We need 120 lamp bodies a year, four to a crawler. Each holds a 7 W reflector lamp in sewage, down to 10 m, and screws into the front of a small wiring box.

Measured forward from the box's face:
- Box: plain bore 26.4 mm wide and 4 mm deep, whose first 1.2 mm is a lead-in cone, 27.3 mm wide at the face; then M26 × 1 to 11.5 mm deep. An O-ring 24 × 1.5 must seal in the plain bore.
- Lamp: MR16, 50 mm across, its rim at 34 mm. Behind 24.5 mm it tapers to 32 mm across at 5 mm; its base, 18 mm across, reaches back to -6 mm. The holder, 17 mm across, passes through from the box.
- Glass: 55 × 3 mm disc, back face at 34.2 mm, on a 52 × 1.5 O-ring.
- Bezel: draws the glass down with an M57 × 1 thread, 60 mm outside, and starts at 24.5 mm.

The next lamp's axis is 62 mm away. Crews change lamps by hand from the front.

Everything here is round about one axis, so the cup is turned from 6061-T6 bar and anodised black. Aluminium also leads the lamp's heat out to the air or water.

The neck has three zones. A 1.5 mm collar at the box's face keeps the O-ring in place, behind the bore's lead-in, a groove 24 mm across holds it, and the M26 thread follows. In the 26.4 mm bore the ring has 1.2 mm of height left, a squeeze of 20 %. The neck's 19 mm bore takes the lamp's 18 mm base and the holder.

The bowl widens to 60 mm, which leaves 2 mm to the next lamp. Inside it follows the reflector, then runs straight at 50.4 mm, so the lamp is centred and lifts out forwards.

The glass rests on a thin metal rim at 34.2 mm. Its O-ring lies on a ledge 1.15 mm lower, outside that rim, so the rim and not the rubber sets the squeeze. The M57 thread sits below the ledge. Below the glass's rim the thinnest wall, in the thread's run-out, is 2.3 mm.

The model, in CadQuery:

```python
"""Lamp cup."""

import cadquery as cq

BREAK = 0.3
DEEP_SQUEEZE = 1.15
GLAND_W = 2.65
LAMP_D = 60
LAMP_THREAD = 26
BEZEL_THREAD = 57
CUP_L = 34
BEZEL_SEAT = 24
GLASS_Z = CUP_L + 0.2
GLASS_RING = 52
NECK_L = 9.5
NECK_COLLAR = 1.5

neck, thread, r, ledge = LAMP_THREAD / 2, BEZEL_THREAD / 2, LAMP_D / 2, GLASS_Z - DEEP_SQUEEZE
relief = -NECK_COLLAR - GLAND_W

points = [
    (9.5, -NECK_L), (neck - 0.7, -NECK_L), (neck, 0.7 - NECK_L), (neck, relief),
    (neck - 1, relief), (neck - 1, -NECK_COLLAR), (neck, -NECK_COLLAR), (neck, 0),
    (20, 0), (r, 14), (r, BEZEL_SEAT - BREAK), (r - BREAK, BEZEL_SEAT),
    (thread - 1, BEZEL_SEAT), (thread - 1, BEZEL_SEAT + 2), (thread, BEZEL_SEAT + 2),
    (thread, ledge - 0.6), (thread - 0.6, ledge), (GLASS_RING / 2, ledge), (GLASS_RING / 2, GLASS_Z),
    (25.2, GLASS_Z), (25.2, 24), (16, 5), (9.5, 4),  # takes an MR16 lamp
]
profile = (
    cq.Sketch()
    .polygon(points + points[:1])
    .vertices(cq.selectors.NearestToPointSelector((r, 14, 0)))
    .fillet(14)
    .reset()
)
cup = cq.Workplane("XZ").placeSketch(profile).revolve(360, (0, 0, 0), (0, 1, 0))

result = cup
```
